Flat cartons, 670 x 488 mm, lie in a pile on the floor, up to 216 mm high, and a robot takes them from the top. Posts along the edges keep the pile in place. This one is used twice per magazine, 200 a year.

It stands on a floor rail 40 mm wide whose top is 40 mm above the floor. An M8 screw comes up through the rail and stands 17 mm out of its top face, on the post's centre. The post's inner face should be flush with the rail's.

Cartons are loaded by hand from above, so the post should guide them from at least 450 mm above the floor. Someone will lean on it: allow 100 N sideways at the top. Card edges mustn't catch on it.

A straight post with a thread in its foot is all that's needed, so I saw it from 40 mm slotted profile in 6063-T6. It matches the rail's width, which puts the inner faces flush. The profile's 6.8 mm core hole is already the right size for tapping M8.

The post is 468 mm long, so its top stands 508 mm above the floor and nearly 300 mm above a full pile. The thread is 24 mm deep, which takes the screw's 17 mm with room to spare.

Leaning on the top with 100 N gives 100 x 0.468 = 47 Nm at the foot. The rail is of the same profile, and its 4 mm corners leave a flat top 32 mm wide. Pushed across the rail, the post tips about the edge of that flat, 16 mm from the screw, so the screw sees about 2.9 kN, which an M8 carries easily. The profile's corners are rounded and its slots run upright, so card slides down along them.

The part in FreeCAD (millimetres):

```python
"""Tall magazine post. It stands along z with the origin at the middle of its length; the threaded foot, which rests on the rail, is at z = -234."""

import FreeCAD as App
import Part
from FreeCAD import Vector

SIZE, CORNER, BORE, M = 40, 4, 6.8, 8
SLOT = [(4.1, 0), (4.1, 4.3), (10, 4.3), (10, 7.5), (5.3, 12.2)]  # slot 8 profile
TALL_POST = 508

length = TALL_POST - SIZE
foot = -length / 2

post = Part.makeBox(SIZE, SIZE, length, Vector(-SIZE / 2, -SIZE / 2, foot))
post = post.makeFillet(CORNER, [e for e in post.Edges if abs(e.BoundBox.ZLength - length) < 0.01])

points = [Vector(x, SIZE / 2 - depth, foot) for x, depth in SLOT]
points += [Vector(-x, SIZE / 2 - depth, foot) for x, depth in reversed(SLOT)]
slot = Part.Face(Part.makePolygon(points + points[:1])).extrude(Vector(0, 0, length))
slots = [slot.rotated(Vector(0, 0, 0), Vector(0, 0, 1), turn) for turn in (0, 90, 180, 270)]

bore = Part.makeCylinder(BORE / 2, length, Vector(0, 0, foot))
thread = Part.makeCylinder(M / 2, 3 * M, Vector(0, 0, foot))

for tool in slots + [bore, thread]:
    post = post.cut(tool)

result = post.removeSplitter()
Part.show(result)
```
